- One of three phase windings of a motor that turns 200 rpm/V, connected in delta; 5,000 needed yearly.
- Core: twelve teeth, 3 mm wide plus 0.2 mm of insulation each side, 30.1 mm long, 40 mm across. Slot openings are 1.6 mm clear.
- This phase has the teeth at 120, 150, 300 and 330 degrees. The second and third must have opposite polarity to the others.
- Each tooth gives 0.163 mWb; there are seven pole pairs.
- Its ends meet two splices of 2.2 mm bore, centred 11.1 mm above the core: one at radius 14.7 mm and 130 degrees, one at 18.8 mm and 254 degrees.
- Room for coil ends: 6.9 mm above the core, 6 mm below. For the splices, a ring pocket 25 to 43 mm across reaches up to 13.6 mm above the core.
- 18 A lasting and 43 A in bursts at the motor's leads; about 105 °C.

200 rpm/V means 0.048 V s/rad. Four teeth at 0.163 mWb and seven pole pairs, with 0.966 for their spread, reach that with 11 turns a tooth.

The phase is one unbroken run of about 3.5 m, a single 0.9 mm copper wire, about 0.95 mm over its grade 1 enamel, wound in place through the slot openings and varnished there. With no joints between teeth, the two splices are its only connections. At 0.9 mm the wire passes the 1.6 mm opening and has about 0.1 Ω cold.

Seven turns lie against the tooth and four in a second layer, which leaves the neighbouring tooth its share of the slot. The wire enters each tooth at the root and leaves from the outer layer, so no turn is trapped. The second and third tooth are wound the other way round.

Links between teeth run 4.4 mm above the core, over the coil ends. The two phase ends cross above them at 5.5 mm, still within the 6.9 mm.

The model, in build123d:

```python
"""Coil A, about the motor's axis. The core reaches from z = 13 to z = 43.1."""

import math
from build123d import *

EDGE = 0.2  # broken edges
GLUE_LINE = 0.03
TEETH = 12
CORE_Z = 13
SHEET_T = 0.35
SHEETS = 86
TOOTH_WIDTH = 3
COAT_T = 0.2
WIRE_D, WIRE_PITCH = 0.9, 0.95
FIRST_TURN_R = 11.85
INNER_TURNS, OUTER_TURNS = 7, 4
FIRST_TOOTH = 120  # where tooth 1 points
WIRE_BEND_R = 1.5
PHASE_TEETH = [(0, 1), (1, -1), (6, -1), (7, 1)]  # in the order of winding: teeth on from the phase's first, and the hand
LINK_Z, END_Z = 47.5, 48.6  # over the coil ends lie the links from tooth to tooth, and over these the phases' ends
LINKS = [[(14.8, 14)], [(16, 62), (16, 88), (16.2, 114), (16.4, 138)], [(11.3, 196)]]  # corners: radius, angle from the first tooth
PHASE_ENDS = {"A": (1, (-1, 1, [(17, 120)]), (1, -1, [])),  # first tooth; for start and finish: joint, side in it, corners on the way
              "B": (9, (1, 1, [(16.2, 335), (17.8, 300)]), (0, 1, [])),
              "C": (5, (0, -1, []), (-1, -1, []))}
SPLICE_BORE = 2.2
JOINT_SLEEVE_LENGTH = 8
JOINTS = {-1: (14.7, 130, 5), 0: (14.7, 216, 5), 1: (18.8, 254, 8.5)}  # in the ring pocket: radius, angle, and a length that the coil doesn't use
JOINT_Z = 54.2
CORE_LENGTH = SHEETS * SHEET_T
CORE_TOP = CORE_Z + CORE_LENGTH
TOOTH_ANGLE = 360 / TEETH


def sin(degrees):
    return math.sin(math.radians(degrees))


def cos(degrees):
    return math.cos(math.radians(degrees))


def tan(degrees):
    return math.tan(math.radians(degrees))


def polar(r, angle, z=0):
    return Vector(r * cos(angle), r * sin(angle), z)


def conductors():
    """Where the wire passes along the tooth, in the order of winding: outward in the first layer, back in the second."""
    first = TOOTH_WIDTH / 2 + COAT_T + WIRE_D / 2
    second = first + WIRE_PITCH
    turns = [FIRST_TURN_R + k * WIRE_PITCH for k in range(INNER_TURNS)]
    places = [(x, side * first) for x in turns for side in (1, -1)]
    places[-1] = (turns[-1], -second)
    return places + [(x, side * second) for x in turns[-2::-1][:OUTER_TURNS] for side in (1, -1)]


def bent(points, radius):
    """The straights and arcs of a wire that is led round these corners."""
    edges, at = [], points[0]
    for before, corner, after in zip(points, points[1:], points[2:]):
        come, go = (corner - before).normalized(), (after - corner).normalized()
        reach = radius * tan(come.get_angle(go) / 2)
        edges += [Edge.make_line(at, corner - come * reach), Edge.make_tangent_arc(corner - come * reach, come, corner + go * reach)]
        at = corner + go * reach
    return edges + [Edge.make_line(at, points[-1])]


def at_height(point, z):
    return Vector(point.X, point.Y, z)


def tooth_turns(places):
    """Half round one end of the tooth, along the slot, half round the other end, and so on; it begins and ends below."""
    ends, edges = (CORE_Z - COAT_T, CORE_TOP + COAT_T), []
    for k, (place, following) in enumerate(zip(places, places[1:])):
        if k:
            edges.append(Edge.make_line(at_height(place, ends[1 - k % 2]), at_height(place, ends[k % 2])))
        edges.append(Edge.make_tangent_arc(at_height(place, ends[k % 2]), (0, 0, 1 if k % 2 else -1), at_height(following, ends[k % 2])))
    return edges


def phase_end(place, joint, side, way):
    """Corners from a slot, over the links, up into the ring pocket and into a splice."""
    across = side * (SPLICE_BORE - WIRE_D - GLUE_LINE) / 2 * (1 if JOINTS[joint][1] > 180 else -1)
    foot, tip = ((joint_place(joint) * Pos(across, 0, z)).position for z in (-WIRE_BEND_R - EDGE, JOINT_SLEEVE_LENGTH / 2))
    return [at_height(place, CORE_Z - COAT_T), at_height(place, END_Z), *[polar(r, angle, END_Z) for r, angle in way], at_height(foot, END_Z), foot, tip]


def phase_path(phase):
    """One unbroken wire from splice to splice. It enters each of its four teeth at the root of the inner layer, and leaves from the outer one."""
    tooth, start, finish = PHASE_ENDS[phase]
    first = FIRST_TOOTH + (tooth - 1) * TOOTH_ANGLE
    teeth = [[Vector(x, hand * y).rotate(Axis.Z, first + step * TOOTH_ANGLE) for x, y in conductors()] for step, hand in PHASE_TEETH]
    edges = bent(phase_end(teeth[0][0], *start)[::-1], WIRE_BEND_R)
    for places, following, link in zip(teeth, teeth[1:], LINKS):
        up, down = ([at_height(place, z) for z in (CORE_Z - COAT_T, LINK_Z)] for place in (places[-1], following[0]))
        edges += tooth_turns(places) + bent([*up, *[polar(r, first + angle, LINK_Z) for r, angle in link], *down[::-1]], WIRE_BEND_R)
    return edges + tooth_turns(teeth[-1]) + bent(phase_end(teeth[-1][-1], *finish), WIRE_BEND_R)


def joint_place(k):
    """Phase joint -1, 0 or 1: the end that the winding enters, y upward, z along the splice, toward the side at 180 degrees."""
    r, angle, _ = JOINTS[k]
    way = polar(1, angle + (-90 if angle > 180 else 90))
    return Plane(polar(r, angle, JOINT_Z) - way * JOINT_SLEEVE_LENGTH / 2, x_dir=Vector(0, 0, 1).cross(way), z_dir=way).location


phase = "A"

path = phase_path(phase)
with BuildPart() as coil:
    with BuildSketch(Plane(path[0] @ 0, z_dir=path[0] % 0)):
        Circle(WIRE_D / 2)
    sweep(path=Wire(path))

result = coil.part
```
